- Carries the heating core of a bench instrument on two rails and holds down its sealing frame.
- Datum: core's middle, top of its circuit board; y runs back.
- Rails: 7 wide, 90 long, on side faces 116 apart, centred at y = 26, z = 5.5; six M2 screws each at 15 pitch.
- Heat sink: M3 screws from below at (±42.5, ±29.5). The board is free of copper only within 3 mm of them.
- Sealing frame: 98 × 50, radius 10, through the plate; skirt 102 × 56, radius 17.5, held down at z = 8.6.
- Front panel: 2 mm tongues under the plate, M3 at (±20, -38); its bowed inner face lies at y = -42.7 in the middle, -39.5 at x = ±58.
- Travel stop: M3 in the right side at y = 73.5, z = 5.5.
- A fixed duct, 90.4 wide over its ears, starts at y = 34.
- Load: 55 N down on the core, 98 N in a fault. Spills must not run off the back.
- 1,500 a year.

Rails, seals and sink all refer to this plate, so it needs true faces. I mill it from 6061.

The field is 8 thick, enough for the 7 mm rails on its edges. It stands 2 above the board, clear of the copper, and touches only at four lands of 5.8 round the sink screws. The same gap takes the front panel's tongues.

The frame's window is 98.4 × 50.4, with a rebate below that leaves a 1.4 lip to hold the skirt down. Beside the rebate only 6.7 of metal remains, so the rail holes are blind and end 1 short of it. The M3 holes from below are blind too, which keeps spills from running through.

Behind the core two arms, 8 wide and 100 apart, pass the duct and carry the rails' back ends. A rib, 3 wide and 2 high, dams the back edge.

The model, in CadQuery:

```python
"""Drawer plate."""

import math
import cadquery as cq


def tan(degrees):
    return math.tan(math.radians(degrees))


SIDES = (-1, 1)
M3 = 3
WALL = 2.5
BROW_X = 63
BROW_Y = -36
BROW_Z = 172
LEAN = 8.5
BOW = 3.7
BLOCK_Y = -5
PLATE_W, PLATE_T, PLATE_Z, PLATE_BACK, ARM_W = 116, 10, 92, 78, 8
RELIEF, DAM_W, DAM_H = 2, 3, 2  # the plate's gap over the core board, and the rib that keeps spills off its back edge
FRAME = (98, 50, 10)
SKIRT_H = 7
REBATE = (102.6, 57.6, 18.5)  # takes the skirt and its gate mark
GASKET_ROOM = 1.6
SINK_L = 66
REBATE_H = GASKET_ROOM + SKIRT_H
LAND_R = 2.9
SINK_SCREWS = [(s * 42.5, t * 29.5) for s in SIDES for t in SIDES]
FRONT_SCREWS = [(s * 20, -38) for s in SIDES]
RAIL_Y = 26
RAIL_Z = 97.5
RAIL_HOLES = [15 * (k - 2.5) for k in range(6)]
STOP_Y = 73.5


def front_y(z, x=0):
    """Where the bowed front lies at that height and width."""
    return BROW_Y - (BROW_Z - z) * tan(LEAN) - BOW * (1 - (x / BROW_X) ** 2)


def grown(outline, by):
    return outline[0] + 2 * by, outline[1] + 2 * by, outline[2] + by


def rounded(width, length, radius):
    return cq.Sketch().rect(width, length).vertices().fillet(radius)


def blind_hole(d, depth, core, core_depth):
    """A tapped or reamed hole from z = 0 upward, with the drilled hole and its point beyond it."""
    return (
        cq.Workplane("XZ")
        .polyline([
            (0, 0),
            (d / 2, 0),
            (d / 2, depth),
            (core / 2, depth),
            (core / 2, core_depth),
            (0, core_depth + 0.3 * core),
        ])
        .close()
        .revolve(360, (0, 0), (0, 1))
    )


PLATE_THREAD = (3, 7, 2.5, 8)
RAIL_THREAD = (2, 4.5, 1.6, 5.2)

half = PLATE_W / 2
corner, middle = (front_y(PLATE_Z + PLATE_T, x) + WALL + 0.5 - BLOCK_Y for x in (half, 0))

plate = (
    cq.Workplane("XY", origin=(0, 0, RELIEF))
    .moveTo(half, corner)
    .lineTo(half, PLATE_BACK)
    .lineTo(-half, PLATE_BACK)
    .lineTo(-half, corner)
    .threePointArc((0, middle), (half, corner))
    .close()
    .extrude(PLATE_T - RELIEF)
)

# two arms pass the duct
duct = (
    cq.Workplane("XY", origin=(0, SINK_L, RELIEF))
    .placeSketch(rounded(PLATE_W - 2 * ARM_W, SINK_L, 5.5))
    .extrude(PLATE_T - RELIEF)
)
frame = (
    cq.Workplane("XY", origin=(0, 0, RELIEF))
    .placeSketch(rounded(*grown(FRAME, 0.2)))
    .extrude(PLATE_T - RELIEF)
)
plate = plate.cut(duct).cut(frame)

# only these lands touch the core board, where it has no copper
lands = cq.Workplane("XY").pushPoints(SINK_SCREWS).circle(LAND_R).extrude(RELIEF)
dam = (
    cq.Workplane("XY", origin=(0, (SINK_L - DAM_W) / 2, PLATE_T))
    .rect(PLATE_W, DAM_W)
    .extrude(DAM_H)
)
rebate = cq.Workplane("XY").placeSketch(rounded(*REBATE)).extrude(REBATE_H)
plate = plate.union(lands).union(dam).cut(rebate)

under, side = blind_hole(*PLATE_THREAD), blind_hole(*RAIL_THREAD)
for x, y in SINK_SCREWS + FRONT_SCREWS:
    plate = plate.cut(under.translate((x, y, 0)))
for s in SIDES:
    inward = side.rotate((0, 0, 0), (0, 1, 0), -90 * s)
    for y in RAIL_HOLES:
        plate = plate.cut(inward.translate((s * half, RAIL_Y + y, RAIL_Z - PLATE_Z)))

stop = (
    cq.Workplane("YZ", origin=(half, STOP_Y, RAIL_Z - PLATE_Z))
    .circle(M3 / 2)
    .extrude(-ARM_W)
)
plate = plate.cut(stop)

result = plate
```
